This is the hub-side half of the folding joint in a drone's arm; there are six per aircraft, 1,200 a year. Taking the joint's split face as zero: a bonded tube of 30 mm comes from the hub and ends 10 mm short of the face, with a 3.1 mm hole underneath at 38; the hub's socket begins at 45. The other half swings sideways on a 4 mm upright pin, 5 mm beyond the face and 13 mm off the axis, and has a slot 8.1 wide and 12 deep for this half. A hand-tightened 6061 collar with an M40 × 1.5 thread, its bore 40.4 beyond the thread, pulls the faces together and must not shake loose; leads pass through the middle, and the rotor lifts 100 N at 405 beyond the face.

A thread that is worked in the field, against a 6061 collar, calls for a harder partner, so this half is 7075-T6. It is turned from both ends and milled round its tongue; the thread is anodised against galling.

The tube sits 35 mm deep in a 30.2 bore, which leaves 0.1 mm all round for epoxy. The sleeve is 34 outside. Where the tube ends it carries about 42 N m alone, at 29 MPa. An M3 screw underneath enters the tube's hole and fixes its angle.

The M40 thread runs from the face for 7.5 mm, five turns. Behind it a groove of 37.8 diameter holds a 1.5 mm O-ring, squeezed 13 % in the collar's bore, whose drag keeps the collar from creeping.

The tongue is 8 mm thick with a 4.2 hole for the 4 mm pin. That play lets the faces meet before the pin takes load. The leads have an 18 mm bore.

The part in FreeCAD (millimetres):

```python
"""Fold inner."""

import FreeCAD as App
import Part
from FreeCAD import Vector

TUBE_D = 30
BOND = 0.2
SOCKET_OUT = 290
SLEEVE_D = 34
COLLAR_FROM = 324
COLLAR_THREAD = 40
THREAD_FROM = 327.5
SPLIT = 335
UNDERCUT_W = 2.5
RING_SEAT = 37.8
STUB_TO = 325
CABLE_BORE = 18
KNUCKLE = 5
FOLD_PIN = (SPLIT + KNUCKLE, 13)
FOLD_PIN_D = 4
FOLD_PIN_FREE = FOLD_PIN_D + 0.2
TONGUE_T = 8
TONGUE_W = 9
INNER_SCREW = 297
EDGE = 0.5  # lead-in chamfers


def along_arm(*outline):
    """A lathe profile of (distance from the drone's centre, diameter) corners, for revolve about x."""
    points = [Vector(r - SPLIT, d / 2, 0) for r, d in outline]
    return Part.Face(Part.makePolygon(points + points[:1]))


PIN_AT = Vector(FOLD_PIN[0] - SPLIT, FOLD_PIN[1], 0)
TUBE_SEAT = TUBE_D + BOND
RING_FROM = THREAD_FROM - UNDERCUT_W

half = along_arm((SOCKET_OUT, TUBE_SEAT + 2 * EDGE), (SOCKET_OUT + EDGE, TUBE_SEAT), (STUB_TO, TUBE_SEAT), (STUB_TO, 0), (SPLIT, 0), (SPLIT, COLLAR_THREAD - 2), (SPLIT - 1, COLLAR_THREAD),
                 (THREAD_FROM, COLLAR_THREAD), (THREAD_FROM, RING_SEAT), (RING_FROM, RING_SEAT), (RING_FROM, COLLAR_THREAD), (COLLAR_FROM, COLLAR_THREAD), (COLLAR_FROM, SLEEVE_D), (SOCKET_OUT, SLEEVE_D)).revolve(Vector(0, 0, 0), Vector(1, 0, 0), 360)

# tongue with a round end about the fold pin
base = PIN_AT - Vector(0, 0, TONGUE_T / 2)
low = base - Vector(0, TONGUE_W / 2, 0)
high = base + Vector(0, TONGUE_W / 2, 0)
back = Vector(KNUCKLE, 0, 0)
tongue = Part.Face(Part.Wire([
    Part.LineSegment(low - back, low).toShape(),
    Part.Arc(low, base + Vector(TONGUE_W / 2, 0, 0), high).toShape(),
    Part.LineSegment(high, high - back).toShape(),
    Part.LineSegment(high - back, low - back).toShape(),
])).extrude(Vector(0, 0, TONGUE_T))
half = half.fuse(tongue).removeSplitter()

cable_bore = Part.makeCylinder(CABLE_BORE / 2, SPLIT - SOCKET_OUT + 2 * KNUCKLE, Vector(SOCKET_OUT - SPLIT, 0, 0), Vector(1, 0, 0))
pin_hole = Part.makeCylinder(FOLD_PIN_FREE / 2, 2 * TONGUE_T, PIN_AT - Vector(0, 0, TONGUE_T))
screw_hole = Part.makeCylinder(3 / 2, SLEEVE_D, Vector(INNER_SCREW - SPLIT, 0, -SLEEVE_D))  # M3
half = half.cut(cable_bore).cut(pin_hole).cut(screw_hole)

result = half.removeSplitter()
Part.show(result)
```
